- Clamps the rubber tab of a valve flap against a metal support and spreads the pull of two screws.
- Datum: the tab's centre. The tab is 40 mm wide, 14 mm high and 11.5 mm thick, with 8 mm holes 12 mm to each side.
- Spacer tubes, 8 mm outside and 10 mm long, stand in those holes and limit the squeeze.
- M6 × 25 screws pass through the tubes into the support, which is tapped 14 mm deep.
- The flap's neck leaves the tab's lower edge and must bend freely, so nothing may reach below that edge.
- The opening round the tab is 50 mm wide.
- Flow pulls on the flap with about 50 N.
- It sits in sewage to 60 °C. Make 1,000 a year.

The strip copies the tab's outline, 40 by 14 mm. It presses on all of the rubber, stays off the bending neck and clears the opening by 5 mm at each side.

Drawn down onto the spacers, it squeezes the tab from 11.5 to 10 mm, or 13%. That grips the rubber without crushing it, as long as the tubes hold. Each meets the strip on a ring from 6.6 to 8 mm across, or 16 mm², which in soft 304 yields at about 16 × 210 = 3,400 N. An M6 screw pulls that hard at some 4 N·m, so tighten to 3 N·m.

It is 3 mm thick, which leaves 25 − 3 − 10 = 12 mm of screw in the support. The 6.6 mm holes clear the screws yet still bear on the 8 mm tubes.

I laser cut it from 304 stainless sheet. Corners of 2 mm radius and tumbling take off the edges that would cut the rubber.

The model, in FreeCAD:

```python
"""Flap strip."""

import FreeCAD as App
import Part
from FreeCAD import Vector

CLEAR_M6 = 6.6
TAB_W = 40
TAB_H = 14
TAB_HOLES = [(-12, 0), (12, 0)]
STRIP_T = 3
SHEET_CORNER = 2

strip = Part.makeBox(TAB_W, TAB_H, STRIP_T, Vector(-TAB_W / 2, -TAB_H / 2, 0))
corners = [
    e for e in strip.Edges
    if abs(e.Vertexes[0].Z - e.Vertexes[1].Z) > STRIP_T / 2
]
strip = strip.makeFillet(SHEET_CORNER, corners)

for x, y in TAB_HOLES:
    strip = strip.cut(Part.makeCylinder(CLEAR_M6 / 2, STRIP_T + 2, Vector(x, y, -1)))

result = strip
Part.show(result)
```
